Disposable plastic sleeves are picked up by pushing sixteen noses into them, and are stripped off after use. Datum: underside of the bar that carries the noses.

- Fix in a 6.5 mm hole through the bar, which is 8 mm thick there.
- Enter a sleeve whose rim stops at the datum. After a 1 mm lead-in its bore is 8.5 mm; it narrows to 8.4 mm at 5.5 mm depth, and to 7.4 mm at 8 mm.
- Let a 4.2 mm rod slide through the middle.
- Grip each sleeve securely, but with less than 5.6 N, since one drive of 90 N strips all sixteen.
- Release the sleeve once the rod has pushed it down by 3.8 mm.
- Find sleeves that stand slightly off centre.
- Withstand chaotropic salts, disinfectant and ultraviolet light.
- 3,200 a year.

A taper fit would grip differently in every moulded sleeve, so an O-ring does the gripping. One of 6 × 1.5 mm on a 6 mm groove root stands 9 mm across and is squeezed by 0.27 mm in the 8.46 mm bore, 18% of its cord. I estimate 4 to 5 N from a soft ring, to be tested.

The groove is centred 2.4 mm below the bar and ends at 3.4 mm, so a push of 3.8 mm frees the sleeve. Below it a 3 mm cone runs down to 5.3 mm diameter and finds an off-centre sleeve.

The nose is turned from 316 for the salts. Its 6.52 mm shank is pressed into the bar up to the shoulder. The 4.5 mm bore leaves the rod 0.15 mm a side, and 0.75 mm of wall under the groove. Shank, groove and bore are cut in one chucking, so they run true.

The model, in FreeCAD:

```python
"""Sleeve nose. Pressed into the sleeve bar as far as its shoulder at z = 0. The rod runs through it, and its O-ring grips the sleeve."""

import FreeCAD as App
import Part
from FreeCAD import Vector

LEAD_IN = 0.3  # chamfer at the mouth of a seat
SLEEVE_BAR_Z = (326, 334)
NOSE_D, NOSE_L, NOSE_CONE, NOSE_TIP_D, NOSE_BORE, NOSE_SEAT = 8.2, 7.5, 3, 5.3, 4.5, 6.5  # a sleeve is pushed on each nose
RING_D = 6
RING_GROOVE = 2
RING_DOWN = 2.4


def span(pair):
    return pair[1] - pair[0]


def cylinder(radius, z0, z1):
    """A cylinder about z between two heights."""
    return Part.makeCylinder(radius, z1 - z0, Vector(0, 0, z0))


def cone(r0, r1, z0, z1):
    """A cone about z, from radius r0 at z0 to r1 at z1."""
    return Part.makeCone(r0, r1, z1 - z0, Vector(0, 0, z0))


def bore(d, depth):
    """A plain bore with a lead-in."""
    return cylinder(d / 2, -depth, 0).fuse(cone(d / 2, d / 2 + LEAD_IN, -LEAD_IN, 0))


NOSE_SHANK_D, NOSE_SHANK_L = NOSE_SEAT + 0.02, span(SLEEVE_BAR_Z) - 0.5

r, shank = NOSE_D / 2, NOSE_SHANK_D / 2
groove_z0, groove_z1 = -RING_DOWN - RING_GROOVE / 2, -RING_DOWN + RING_GROOVE / 2

part = cone(NOSE_TIP_D / 2, r, -NOSE_L, NOSE_CONE - NOSE_L).multiFuse([
    cylinder(r, NOSE_CONE - NOSE_L, groove_z0),
    cylinder(RING_D / 2, groove_z0, groove_z1),
    cylinder(r, groove_z1, 0),
    cylinder(shank, 0, NOSE_SHANK_L - 0.5),
    cone(shank, shank - 0.15, NOSE_SHANK_L - 0.5, NOSE_SHANK_L),
])
part = part.cut(bore(NOSE_BORE, NOSE_SHANK_L + NOSE_L).translated(Vector(0, 0, NOSE_SHANK_L)))

result = part.removeSplitter()
Part.show(result)
```
